In a robot's forearm a 50 mm drive tube turns in a 50 x 80 x 16 mm ball bearing, whose outer ring slides into an 80 mm seat and ends flush with a machined face 106 mm across; this part keeps the ring in its seat against 200 N along the axis. The ring's shoulder is 71 mm across inside, and the inner ring, 59 mm across, turns. Measured outward from the machined face, a pulley hub 64 mm across surrounds the tube and a pulley flange 128 mm across begins at 12 mm; the face has four M5 threads on a 92 mm circle, the room is dry, and 800 are needed a year.

The part only has to overlap the outer ring and stay off everything that turns, so a flat ring does it. I cut it by laser from 3 mm S235 sheet; it needs no machining.

The bore is 73 mm. That leaves 3.5 mm of overlap on the 80 mm ring, stays clear of the inner ring and gives the 64 mm pulley hub 4.5 mm all round. The outside is 104 mm, just within the machined face, so the ring lies flat.

Four 5.5 mm holes on the 92 mm circle take M5 screws. Each carries 50 N, which is nothing for it. Thickness is limited by the pulley instead: 3 mm of sheet and a 5 mm screw head make 8 mm, and 4 mm remain to the turning flange.

CAD program (CadQuery, mm):

```python
"""Tube retainer."""

import math
import cadquery as cq


def polar(radius, angle):
    return radius * math.cos(math.radians(angle)), radius * math.sin(math.radians(angle))


def circle(pcd, count, start=None):
    """Places on a pitch circle; they straddle the x axis unless start is given."""
    return [polar(pcd / 2, (180 / count if start is None else start) + 360 * k / count) for k in range(count)]


CLEAR = {3: 3.4, 4: 4.5, 5: 5.5, 6: 6.6, 8: 9, 10: 11, 12: 13.5, 16: 17.5, 20: 22, 24: 26}
TUBE_RETAINER = dict(d=104, bore=73, screws=(92, 4, 5))


def retainer(d, bore, screws):
    return (
        cq.Workplane("XY")
        .circle(d / 2)
        .circle(bore / 2)
        .pushPoints(circle(*screws[:2]))
        .circle(CLEAR[screws[2]] / 2)
        .extrude(3)
    )


result = retainer(**TUBE_RETAINER)
```
